The speed controller of a quadcopter gives off about 6 W in its transistors during a heavy hover, and this part takes that heat up and passes it to the air inside the body. Datum is the centre of four M3 stack screws on a 30.5 mm square. Soft grommets, 6 mm across, press on the part from below and above at each screw. The transistors lie in two rows along the craft, 17.7 mm to either side of the centre, under thermal pads 4.6 mm wide and 24 mm long. Motor wires and battery leads leave room for 43 mm across and 40 mm along, and the screws allow 4.5 mm of height. Air drifts along the craft. Build 1,500 a year.

Heat comes in along two lines and the air runs the same way, so one constant section along the craft does everything. That makes it an extrusion in 6063-T6, a grade that takes thin fins, sawn to 37 mm and anodised.

The section is 40 mm wide and 4 mm high. At each side a solid rail, 7.75 mm wide, covers the transistor pads and gives the grommets a flat seat above and below. Between the rails a 1.2 mm base carries seven fins, 0.9 mm thick at 3.1 mm pitch. They end 0.4 mm below the rails, so they can't touch what is stacked above first.

The only other work is four 3.2 mm holes, drilled through the rails in a jig. The stack screws clamp the part, so it needs no fixings of its own. Its running temperature is still to be tested.

The model, in build123d:

```python
"""Cooler. Heat sink of the speed controller, clamped in the stack between the grommets."""

import math
from build123d import *

STACK_PITCH = 30.5
M3_HOLE = 3.2
DAMPER_D = 6
COOLER, COOLER_BASE, COOLER_FINS, COOLER_PITCH, COOLER_FIN_T, COOLER_FIN_Z = (40, 37, 4), 1.2, 7, 3.1, 0.9, 3.6
SIDES = (1, -1)


def rounded(points):
    """A face through corners (x, y, radius)."""
    corners = []
    for before, (x, y, r), after in zip([points[-1], *points], points, [*points[1:], points[0]]):
        p = Vector(x, y)
        a, b = (Vector(*before[:2]) - p).normalized(), (Vector(*after[:2]) - p).normalized()
        half = math.acos(max(-1, min(1, a.dot(b)))) / 2
        if r and half < 1.565:
            corners.append((p + a * (r / math.tan(half)), p + (a + b).normalized() * (r / math.sin(half) - r), p + b * (r / math.tan(half))))
        else:
            corners.append((p,))
    edges = []
    for corner, following in zip(corners, [*corners[1:], corners[0]]):
        edges += [Edge.make_three_point_arc(*corner)] if len(corner) > 1 else []
        edges.append(Edge.make_line(corner[-1], following[0]))
    face = Face(Wire(edges))
    return face if face.normal_at().Z > 0 else -face


def pairs(x, *ys):
    return [(side * x, y) for y in ys for side in SIDES]


def square(pitch, y=0):
    return pairs(pitch / 2, y - pitch / 2, y + pitch / 2)


def cooler_section():
    """Two rails over the transistors, and fins between them that run along the craft."""
    wide, _, high = COOLER
    rail = (STACK_PITCH - DAMPER_D) / 2
    fins = [(k * COOLER_PITCH + side * COOLER_FIN_T / 2, z, 0) for k in range(COOLER_FINS // 2, -COOLER_FINS // 2, -1)
            for side, z in ((1, COOLER_BASE), (1, COOLER_FIN_Z), (-1, COOLER_FIN_Z), (-1, COOLER_BASE))]
    right = [(wide / 2, 0, 0), (wide / 2, high, 0), (rail, high, 0), (rail, COOLER_BASE, 0)]
    return [*right, *fins, *[(-x, z, r) for x, z, r in reversed(right)]]


with BuildPart() as cooler:
    with BuildSketch(Plane.XZ):
        add(rounded(cooler_section()))
    extrude(amount=COOLER[1] / 2, both=True)
    with Locations(*square(STACK_PITCH)):
        Hole(M3_HOLE / 2)

result = cooler.part
```
